A shaft coupling turning at 3,000 rpm lies in an open window of a motor bracket, and this part keeps fingers and chips out of it yet comes off quickly for service. Taking the top of the bracket's side walls as datum, the window is 33 mm long between end walls that rise 22 mm, and the bracket is 62 mm wide with side walls 10 mm thick; the coupling stands 4.5 mm above the datum, M3 threads 8.5 mm deep lie midway along the window, 26 mm each side of the axis, and a payload plate may pass 27 mm above. From one end wall two M4 screw heads, 7 mm across, stand 4 mm into the window, centred 14.7 mm above the datum and 24.7 mm each side of the axis. The part carries no load, and 1,000 are needed yearly.

With no load to carry, this is a 2 mm ABS shell, moulded in a plain two-part tool to keep the tool affordable at 1,000 a year. The bracket's end walls close the window's ends, so the lid is an open-ended arch and needs no walls there. One open end passes over the two screw heads, which the lid's sides clear by 0.6 mm.

It is 62 mm wide and 22 mm high, level with the end walls, and 32.6 mm long, which leaves 0.2 mm at each end. The roof clears the coupling by 15.5 mm.

The screws sit in wells open to the sides, so they pull straight out of the tool. Their seats are 9 mm above the rim. An M3 x 16 screw then has 7 mm in the thread, and a solid column under each seat carries the clamping force straight to the bracket. The outer faces have 0.6 degrees of draft, the wells 1 degree.

The part in build123d (millimetres):

```python
"""Coupling lid. z = 0 lies on the side walls of the bracket."""

from math import radians, tan
from build123d import *

CLEARANCE = {3: 3.4, 4: 4.5, 5: 5.5}
DRAFT, PIN_DRAFT = 1, 0.6
BRACKET_W = 62
BRACKET_H = 63
BRACKET_Z0 = 10
WINDOW_L = 33
WINDOW_Z = 51
LID_H = BRACKET_Z0 + BRACKET_H - WINDOW_Z
LID_T, LID_PLAY, LID_DRAFT, LID_R = 2, 0.2, 0.6, 3
LID_SCREW_Y, LID_SEAT_Z, LID_WELL_W = 26, 60, 7.5


def on_z(z, way, points):
    """Places (x, y) on a face at z that looks along way * z."""
    return [Location((x, y, z), (90 - 90 * way, 0, 0)) for x, y in points]


def turned(outline):
    """A solid of revolution about z from its (radius, z) corners."""
    with BuildPart() as part:
        with BuildSketch(Plane.XZ):
            with BuildLine():
                Polyline(*outline, close=True)
            make_face()
        revolve(axis=Axis.Z)
    return part.part


def cored(d, depth):
    """A moulded hole, d at its far end and widening with its pin's draft."""
    return turned([(0, 0), (d / 2 + depth * tan(radians(PIN_DRAFT)), 0), (d / 2, -depth), (0, -depth)])


def cut(form, places):
    """Sinks a hole form into the piece being built, at each place."""
    with Locations(*places):
        add(form, mode=Mode.SUBTRACT)


def lid_wells(z, width):
    """The two screw wells of the lid, open to the sides."""
    with BuildSketch(Plane.XY.offset(z)) as sketch:
        with Locations(*[(0, s * (LID_SCREW_Y + LID_WELL_W)) for s in (-1, 1)]):
            SlotCenterToCenter(2 * LID_WELL_W, width, rotation=90)
    return sketch.sketch


def lid_skin():
    with BuildPart() as part:
        with BuildSketch():
            Rectangle(WINDOW_L - 2 * LID_PLAY, BRACKET_W)
        extrude(amount=LID_H, taper=LID_DRAFT)
        fillet(part.edges().filter_by(Axis.X).group_by(Axis.Z)[-1], LID_R)
        extrude(lid_wells(LID_H, LID_WELL_W), LID_SEAT_Z - WINDOW_Z - LID_H, taper=DRAFT, mode=Mode.SUBTRACT)
    return part.part


inside_h, seat = LID_H - LID_T, LID_SEAT_Z - WINDOW_Z
with BuildPart() as room:
    with BuildSketch():
        Rectangle(2 * WINDOW_L, BRACKET_W - 2 * LID_T)
    extrude(amount=inside_h, taper=LID_DRAFT)
    fillet(room.edges().filter_by(Axis.X).group_by(Axis.Z)[-1], LID_R - LID_T)
    extrude(lid_wells(inside_h, LID_WELL_W + 2 * LID_T), seat - LID_T - inside_h, taper=DRAFT, mode=Mode.SUBTRACT)
    extrude(lid_wells(seat, CLEARANCE[3] + 1.5 * LID_T), -seat, taper=DRAFT, mode=Mode.SUBTRACT)
with BuildPart() as part:
    add(lid_skin())
    add(room.part, mode=Mode.SUBTRACT)
    cut(cored(CLEARANCE[3], seat), on_z(0, -1, [(0, s * LID_SCREW_Y) for s in (-1, 1)]))

result = part.part
```
